An indoor delivery robot rests at the rear on two swivel casters. This part joins them and rocks about a fore-and-aft pivot, so both stay on an uneven floor. Sizes are from the pivot axis, in mm.

- Pivot housing: flat top 20 above the axis, with four M6 threads at 36 across by 44 along and two 6 mm pins 18 to each side.
- Casters: centres 150 to each side and 25 behind the housing's middle; top faces 20 above the axis; four M6 screws each, 64 across by 42 along.
- The frame's underside is 38 above the axis. Within 38 of the middle, the part passes between two blocks 71.4 apart.
- It swings 2.5° each way. Two buffers, 20 across and 5 high with M6 studs, ride on it and end the swing against the frame.
- Load: 491 N on each caster, its wheel touching the floor up to 25 from the swivel axis. At the end of the swing, one caster carries the whole 982 N.
- Dry indoor floors; 60 a year.

All the mounting faces lie at one height, so a flat plate does the job. It is laser cut from 8 mm S355 and zinc plated.

The worst section is at the housing's screws, 18 from the middle. With the wheel trailing outward, the moment is 491 × 157 = 77 N·m. Three holes leave 44.4 of the 64 width, which gives 163 MPa against a yield of 355. A 5 mm plate would reach 417 MPa.

At the end of the swing, the buffer props the plate beside the one loaded caster. The moment there is at most 982 × 70 = 69 N·m. The stud's hole leaves 46.7 of the width, which gives 138 MPa, so the housing's screws stay the worst place.

The 64 width leaves 3.7 to each block. Outboard the plate narrows to 48, then widens to a pad of 82 by 60 under each caster. Caster screws and buffer studs thread straight into the plate, which saves nuts in the low gap above it.

The buffers sit 105 out, where their rims meet the frame at 2.5°. The plate's ends then still clear the frame by 1.7.

The part in FreeCAD (millimetres):

```python
"""Rear beam. It shares the load between the rear casters, so that the frame stands on three points: the beam's pivot and two more pivots ahead of it.

z = 0 is the plate's underside, 20 above the pivot axis; +y is forward, and y = 0 lies 187 ahead of the housing's middle.
The heights PIVOT_Z, REAR_CASTER_H and CASTER_H (the frame's underside) are from the floor.
"""

import math
import FreeCAD as App
import Part
from FreeCAD import Vector

PIVOT_Z = 62
BLOCK_L = 76
BUFFER_D = 20
CASTER_X = 150
CASTER_Y = 212
CASTER_H = 100
REAR_CASTER_H = 82
CASTER_PITCH = (64, 42)
BEAM_Y, BEAM_SWING = -187, 2.5  # the rear beam's pivot, and the degrees that it turns each way: 13 mm under one caster
BEAM_T, BEAM_W, BEAM_WAIST, BEAM_EDGE, BEAM_R, BEAM_HOLE, BEAM_BUFFER_H = 8, 64, 48, 9, 6, 28, 5
BEAM_BOSS_PITCH = (36, 44)
BEAM_DOWEL_HOLE = 6.4
BEAM_FACE = REAR_CASTER_H + BEAM_T
SIDES = (1, -1)
CLEAR = {3: 3.4, 4: 4.5, 5: 5.5, 6: 6.6}


def both(points):
    """The points of the right side, then those of the left."""
    return [(s * x, y) for s in SIDES for x, y in points]


def four(dx, dy, x=0, y=0):
    """The corners of a pattern dx by dy about x, y."""
    return [(x + a * dx / 2, y + b * dy / 2) for a in SIDES for b in SIDES]


REAR_CASTERS = both([(CASTER_X, -CASTER_Y)])
CASTER_HOLES = [p for x, y in REAR_CASTERS for p in four(*CASTER_PITCH, x, y)]
BEAM_BOSS_SCREWS, BEAM_BOSS_PINS = four(*BEAM_BOSS_PITCH, y=BEAM_Y), both([(BEAM_BOSS_PITCH[0] / 2, BEAM_Y)])


def rounds(points, d):
    return [Part.makeCylinder(d / 2, BEAM_T, Vector(x, y, 0)) for x, y in points]


BLOCK_H = CASTER_H - PIVOT_Z
BEAM_BUFFER_RIM = (BLOCK_H - (BEAM_FACE + BEAM_BUFFER_H - PIVOT_Z) * math.cos(math.radians(BEAM_SWING))) / math.sin(math.radians(BEAM_SWING))
BEAM_BUFFERS = both([(BEAM_BUFFER_RIM - BUFFER_D / 2, -CASTER_Y)])

pad_l, pad_w = (pitch + 2 * BEAM_EDGE for pitch in CASTER_PITCH)
flare = (pad_w - BEAM_WAIST) / 2
# x, y and width of each station: at the blocks' ends, at the waist, and at both ends of the caster's pad
stations = [(BLOCK_L / 2, BEAM_Y, BEAM_W), (CASTER_X - pad_l / 2 - flare, -CASTER_Y, BEAM_WAIST), *((CASTER_X - s * pad_l / 2, -CASTER_Y, pad_w) for s in SIDES)]
half = [(x, y + s * width / 2) for s in SIDES for x, y, width in stations[::s]]
outline = half + [(-x, y) for x, y in reversed(half)]
plan = Part.Face(Part.makePolygon([Vector(x, y, 0) for x, y in outline + outline[:1]]))
part = plan.extrude(Vector(0, 0, BEAM_T))
part = part.makeFillet(BEAM_R, [e for e in part.Edges if e.BoundBox.ZLength > BEAM_T / 2])

holes = rounds(REAR_CASTERS, BEAM_HOLE)
holes += rounds(CASTER_HOLES + BEAM_BUFFERS, 6)
holes += rounds(BEAM_BOSS_SCREWS, CLEAR[6])
holes += rounds(BEAM_BOSS_PINS, BEAM_DOWEL_HOLE)

result = part.cut(holes)
Part.show(result)
```
